An actuator's eye sits on a long 8 mm pin in the lift of a mower, and must not wander along it. The eye is 20 mm wide. On one side a lever plate stands 16 mm away, on the other a tie rod's clevis, 16 mm square, also 16 mm away. One spacer fills each gap.

Needed:
- eye, clevis and lever must still turn freely when the nut is on;
- it is slipped in by hand while the pin is pushed through;
- it carries side thrust only, as the pin takes the actuator's force;
- rain and grass juice reach it;
- 1,600 a year.

A plain sleeve keeps the eye in place and works either way round. It is turned from S235 bar and zinc plated against the wet.

Its length decides the function. At 15.7 mm in a 16 mm gap it leaves 0.3 mm on each side of the eye, so the eye can hardly move. The length alone doesn't keep the joints free: the clevis has an 8 mm slot and can slide 1 mm either way on its own 6 mm lever plate, so a tightened nut would take up the 0.6 mm and clamp the eye. The pin therefore gets a lock nut, run down only until the play is gone. The bore is 8.3 mm, which slides over the 8 mm pin even with plating.

The outside is 14 mm. That gives a broad face against lever or clevis, stays within the 16 mm clevis, and leaves a wall of 2.85 mm, stiff enough to handle and drop without damage. The outer edges have 0.5 mm chamfers, so the sleeve slips into the gap without catching.

The part in build123d (millimetres):

```python
"""Pin spacer."""

from build123d import *

LEAD = 0.5
PIN_HOLE = 8.3
PIN_SPACER_L = 15.7
PIN_SPACER_D = 14
ON = (Align.CENTER, Align.CENTER, Align.MIN)


def barrel(d, z0, z1, *centres, mode=Mode.ADD):
    """Upright cylinders from z0 to z1, on the axis or at the centres."""
    with Locations(*[(x, y, min(z0, z1)) for x, y in centres or [(0, 0)]]):
        Cylinder(d / 2, abs(z1 - z0), align=ON, mode=mode)


def bore(d, z0, z1, *centres):
    barrel(d, z0, z1, *centres, mode=Mode.SUBTRACT)


d = PIN_SPACER_D
inside = PIN_HOLE
length = PIN_SPACER_L

with BuildPart() as tube:
    barrel(d, 0, length)
    chamfer(tube.edges().filter_by(GeomType.CIRCLE), LEAD)
    bore(inside, 0, length)

result = tube.part
```
